- Tool face of a robot wrist: customers change tools on it often, and air hoses pass through its middle.
- Datum: the tool face and its axis; angles as seen from the tool.
- Behind: a reducer output, 58 mm across, with its end face 7 mm behind the tool face. It has eight M3 threads on a 50 mm circle at 30, 60, 120, 150, 210, 240, 300 and 330°, and a 3 mm dowel at 135°.
- The fixed wrist barrel, 90 mm across, ends 6 mm behind the tool face.
- Tools: four M5 screws on a 50 mm circle from 0°; on a 40 mm circle a 4 mm pin at 45° and a 5 mm pin at 225°.
- A hose sleeve is pressed in from the front: 17.5 mm seat, rim 20 mm across and 2 high, flush.
- A 2 mm gauge pin enters the edge at 270°, 2.5 mm behind the face.
- Load: 93 N m when the wrist hits its stop.
- 1,500 a year, dry indoor air.

Threads that are used at every tool change, in only 7 mm of depth, call for steel rather than aluminium. I turn the flange from C45, drill it and nickel-plate it.

The rim is 90 mm across to match the barrel, and 5 mm thick, which leaves a 1 mm gap to the fixed wrist. Behind it a 66 mm hub reaches 3.5 mm over the reducer's output and centres on its 58 mm diameter.

The eight M3 screws share the 50 mm circle with the tool threads. Their heads are 3 mm high and sit in pockets 3.2 deep, so tools lie flat, and 3.8 mm of steel stays under them. The stop's 93 N m pulls the worst screw with 4 x 93 / (8 x 0.05) = 930 N, well within a high-strength M3.

The pin holes are reamed 0.03 mm small for a press fit. The hose hole is 17.5 mm with a 20.2 mm mouth, 2 mm deep, for the sleeve's rim.

The part in build123d (millimetres):

```python
"""Flange."""

import math
from collections import namedtuple
from build123d import *

J2_X, J2_Z, ARM_L, FORE_L, FLANGE_X = 100, 412, 420, 400, 80
FLANGE_D, FLANGE_T, FLANGE_HUB, TOOL_PCD, TOOL_DOWEL_PCD, TOOL_PIN_ANGLE = 90, 5, 66, 50, 40, 45
Reducer = namedtuple("Reducer", "size od flange pcd screws m body depth out inn bore shaft out_d out_pcd out_angles out_m in_d in_pcd ball sleeve grams")
SIZE_17 = Reducer(17, 80, 6, 74, 8, 3, 64, 15, 17, -20, 19, 24, 58, 50, tuple(a for a in range(0, 360, 30) if a % 90), 3, 32, 25.5, 3, 17.5, 660)
J6_SEAT = 56
HUB_WALLS = (13, 13, 10, 6.5, 4.5, 3.8)
PILOT = 3.5
LEAD_IN = 0.5
OUT_DOWELS = {25: (4, 12, 0), 20: (4, 12, 22.5), 17: (3, 8, 135)}  # the dowel that clocks a link on the output: diameter, length and angle on the bolt circle
DOWEL_TIGHT = 0.03  # stock reamers for pressed dowels are so much under size
SLEEVE_RIM = (2.5, 2)
ZERO_HOLES = [((-1, 0, 0), (252, 76), (268, 76)), ((1, 0, -1), (70, 76.5), (90, 76.5)), ((1, 0, -1), (75, 59.5), (62, 59.5)),
              ((0, 0, -1), (94, 59.5), (108, 59.5)), ((0, 0, -1), (68, 56.5), (53, 53)), ((0, 0, -1), (70, 45), (77.5, 45))]
ZERO_PIN = (2, 5)
PITCHES = {3: 0.5, 4: 0.7, 5: 0.8, 8: 1.25}
CLEARANCE = {3: 3.4, 4: 4.5, 5: 5.5, 8: 9}


def slope(degrees):
    return math.tan(math.radians(degrees))


def polar(r, degrees, about=(0, 0)):
    return about[0] + r * math.cos(math.radians(degrees)), about[1] + r * math.sin(math.radians(degrees))


def side(y):
    """The plane across a link at y: its x and y are the link's X and Z, and its normal points to the right."""
    return Plane.XZ.offset(-y)


def plan(circles, inset=0):
    """The face inside a chain of circles and their common tangents, counter-clockwise."""
    circles = [(Vector(x, y), r - inset) for x, y, r in circles]
    runs = []
    for (a, ra), (b, rb) in zip(circles, circles[1:] + circles[:1]):
        out = (b - a).normalized().rotate(Axis.Z, -math.degrees(math.acos((ra - rb) / (b - a).length)))
        runs.append((a + out * ra, b + out * rb))
    edges = []
    for (p, q), (s, _) in zip(runs, runs[1:] + runs[:1]):
        edges += [Edge.make_line(p, q), Edge.make_tangent_arc(q, q - p, s)]
    return Face(Wire(edges))


def rod(plane, d, start, end, at=(0, 0), draft=0):
    """A round feature on a plane, from start to end along its normal; d holds at the start, and narrows by the draft."""
    place = Plane(plane.from_local_coords((*at, start)), x_dir=plane.x_dir, z_dir=plane.z_dir * (1 if end > start else -1))
    length = abs(end - start)
    return Solid.make_cone(d / 2, d / 2 - length * slope(draft), length, place) if draft else Solid.make_cylinder(d / 2, length, place)


def prism(plane, circles, start, end, draft=0):
    """A plan raised from start to end along a plane's normal; it narrows by the draft."""
    low = plane.offset(start) * plan(circles)
    if draft:
        return Solid.make_loft([low.outer_wire(), (plane.offset(end) * plan(circles, abs(end - start) * slope(draft))).outer_wire()], ruled=True)
    return Solid.extrude(low, plane.z_dir * (end - start))


def block(xs, ys, zs):
    return Solid.make_box(*(abs(b - a) for a, b in (xs, ys, zs)), Plane((min(xs), min(ys), min(zs))))


def ring(d, angles):
    return [polar(d / 2, a) for a in angles]


def evenly(count, first=0):
    return [first + 360 * k / count for k in range(count)]


def on(plane, points, height=0):
    return [plane.from_local_coords((*p[:2], height)) for p in points]


X, Y, Z = Vector(1, 0, 0), Vector(0, 1, 0), Vector(0, 0, 1)
ORIGINS, AXES = [Vector(), Vector(J2_X, 0, J2_Z), Z * ARM_L, Vector(), X * FORE_L, Vector()], [Z, -Y, -Y, X, -Y, X]
TOOL_FACE = Plane.YZ.offset(FLANGE_X)
Cut = namedtuple("Cut", "kind name up points d depth more", defaults=[None])


def tap_drill(cut):
    return cut.d - PITCHES[cut.d], cut.depth + 3 * PITCHES[cut.d]


def swept(cut):
    planes = [Plane(p, X if abs(cut.up.X) < 0.5 else Y, cut.up) for p in cut.points]
    flat = [planes[0].to_local_coords(Vector(p)) for p in cut.points]
    if cut.kind == "face":
        return [planes[0].location * block((0, flat[1].X), (0, flat[1].Y), (0, -cut.depth))]
    if cut.kind == "recess":
        return [prism(Plane(cut.points[0]), cut.more, 0, cut.depth)]
    if cut.kind == "rim":
        return [Solid.extrude(side(cut.points[0].Y) * (plan(cut.more, -cut.d) - plan(cut.more)).face(), cut.up * -cut.depth)]
    if cut.kind == "slot":
        with BuildSketch(planes[0]) as slot:
            SlotArc(Edge.make_three_point_arc(*flat), cut.d) if len(flat) == 3 else SlotCenterPoint(flat[1] / 2, flat[1], cut.d)
        return [Solid.extrude(slot.sketch.face(), cut.up * -cut.depth)]
    holes = [rod(plane, cut.d, 0, -cut.depth) for plane in planes]
    if cut.kind == "tap":
        return [hole + rod(plane, tap_drill(cut)[0], 0, -tap_drill(cut)[1]) for hole, plane in zip(holes, planes)]
    if cut.kind == "fit":
        return [hole + rod(plane, cut.d + 2 * LEAD_IN, 0, -2 * LEAD_IN, draft=45) for hole, plane in zip(holes, planes)]
    return [hole - rod(plane, cut.more, 0, -cut.depth) for hole, plane in zip(holes, planes)] if cut.more else holes


def machine(cuts):
    """Takes the machined features out of the part that is being built."""
    for cut in cuts:
        add(swept(cut), mode=Mode.SUBTRACT, clean=False)


def zero_hole(k, moving):
    up, (along, r) = Vector(ZERO_HOLES[k][0]).normalized(), ZERO_HOLES[k][1 + moving]
    return Cut("ream", "zero hole", up, [ORIGINS[k] * (not moving) + AXES[k] * along + up * r], *ZERO_PIN)


def out_dowel(r):
    return ring(r.out_pcd, OUT_DOWELS[r.size][2:])


def turned(points, mode=Mode.ADD):
    """Revolves a half section of r, z about Z, in the part that is being built."""
    revolve(Face(Wire.make_polygon([(r, 0, z) for r, z in points])), Axis.Z, mode=mode)


FLANGE_SEAT = J6_SEAT + SIZE_17.out - FLANGE_X  # the flange is drawn from its tool face
TOOL_HOLES, TOOL_DOWELS = ring(TOOL_PCD, evenly(4)), {4: ring(TOOL_DOWEL_PCD, [TOOL_PIN_ANGLE]), 5: ring(TOOL_DOWEL_PCD, [TOOL_PIN_ANGLE + 180])}  # two sizes, so that a tool fits one way only
FLANGE_CUTS = [Cut("pocket", "screw heads", Z, on(Plane.XY, ring(SIZE_17.out_pcd, SIZE_17.out_angles)), 6, -FLANGE_SEAT - HUB_WALLS[5]),
               Cut("drill", "J6 output screws", Z, on(Plane.XY, ring(SIZE_17.out_pcd, SIZE_17.out_angles)), CLEARANCE[3], 1 - FLANGE_SEAT),
               Cut("tap", "tool screws", Z, on(Plane.XY, TOOL_HOLES), 5, 2 - FLANGE_SEAT),
               *[Cut("ream", "tool dowel", Z, on(Plane.XY, at), d - DOWEL_TIGHT, 1 - FLANGE_SEAT) for d, at in TOOL_DOWELS.items()],
               Cut("ream", "J6 output dowel", -Z, on(Plane.XY, out_dowel(SIZE_17), FLANGE_SEAT), OUT_DOWELS[17][0] - DOWEL_TIGHT, OUT_DOWELS[17][1] / 2 + 0.5),
               zero_hole(5, True)._replace(up=-Y, points=[TOOL_FACE.to_local_coords(zero_hole(5, True).points[0])])]


def flange_profile():
    """Rim and mouth from the tool face; hub and inside from the back."""
    r, hub, pilot, bore, back = FLANGE_D / 2, FLANGE_HUB / 2, SIZE_17.out_d / 2, SIZE_17.sleeve / 2, FLANGE_SEAT - PILOT
    mouth = bore + SLEEVE_RIM[0] / 2 + 0.1
    return ([(r - 1, 0), (r, -1), (r, 1 - FLANGE_T)], [(hub, back), (hub, -FLANGE_T), (r - 0.5, -FLANGE_T), (r, 0.5 - FLANGE_T)],
            [(pilot + LEAD_IN, back), (pilot, back + LEAD_IN), (pilot, FLANGE_SEAT), (bore, FLANGE_SEAT), (bore, -SLEEVE_RIM[1])], [(mouth, 0), (mouth, -SLEEVE_RIM[1])])


rim, hub, inside, mouth = flange_profile()
with BuildPart() as flange:
    turned(rim + hub[::-1] + inside + mouth[::-1])
    machine(FLANGE_CUTS)

result = flange.part
```
